The roof of a solar field robot is two framed panels that must shed rain to the sides. Each panel's outer edge rests on the frame; this piece holds up its inner edge.

Datum: the robot's centreline, the middle of the front cross beam, and the top of the cross beams.

- Raise the panel's inner edge by 20 mm.
- The panel sits on two rubber pads, 6 mm wide, centred 132 mm from the centreline, at 275 and 1,200 mm to the rear.
- A folded ridge has its upright side 118 mm from the centreline. The piece stands against it, and is fixed for good to the aluminium cross beams.
- The nose cover ends at 0 mm on the front beam; the ridge and the panels start at 2 mm.
- The beams' edges are at -20 to 20, 205 to 255, 595 to 635, 785 to 825, 975 to 1,015 and 1,430 to 1,470 mm.
- Each pad carries 64 N, which is a quarter of a 13 kg panel, doubled for bumps.
- 60 a year, for outdoor use.

This is a straight spacer that is also a small beam, so I saw it from stock tube. A 20 mm square section gives the height directly. Against the ridge it spans 118 to 138 mm from the centreline, and its flat top carries nearly the whole width of the pads.

The worst pad stands 185 mm into a free span of 415 mm. There 64 x 185 x 230 / 415 gives 6.6 N m. With a 2 mm wall the section modulus is close to 730 mm³, so the stress is about 9 MPa. Height decides the section, not strength.

The tube is 6061, to weld to the frame. At 1,468 mm long it reaches from the front beam to the rear edge of the last one. Both ends are deburred inside and out before it is welded in and coated.

CAD program (CadQuery, mm):

```python
"""Ledge. Its origin is the middle of the tube: 128 mm from the robot's centreline, 736 mm to the rear of the front beam's middle and 10 mm above the beams. Y runs along it."""

import cadquery as cq

EDGE_BREAK = 0.3  # on cut edges that hands meet, where the piece is too long for the tumbler
BEAM_WALL = 2
BEAM_R = 3
RAIL_END = 1470
LEDGE = 20
PANEL_FRONT = 2


def box_tube(w, h, wall, r, length):
    bore = (
        cq.Workplane("XY")
        .box(w - 2 * wall, length, h - 2 * wall)
        .edges("|Y")
        .fillet(r - wall)
    )
    return cq.Workplane("XY").box(w, length, h).edges("|Y").fillet(r).cut(bore)


def deburr_ends(tube):
    """Inside and out."""
    return tube.faces("<Y or >Y").edges().chamfer(EDGE_BREAK)


ledge = box_tube(LEDGE, LEDGE, BEAM_WALL, BEAM_R, RAIL_END - PANEL_FRONT)
ledge = deburr_ends(ledge)

result = ledge
```
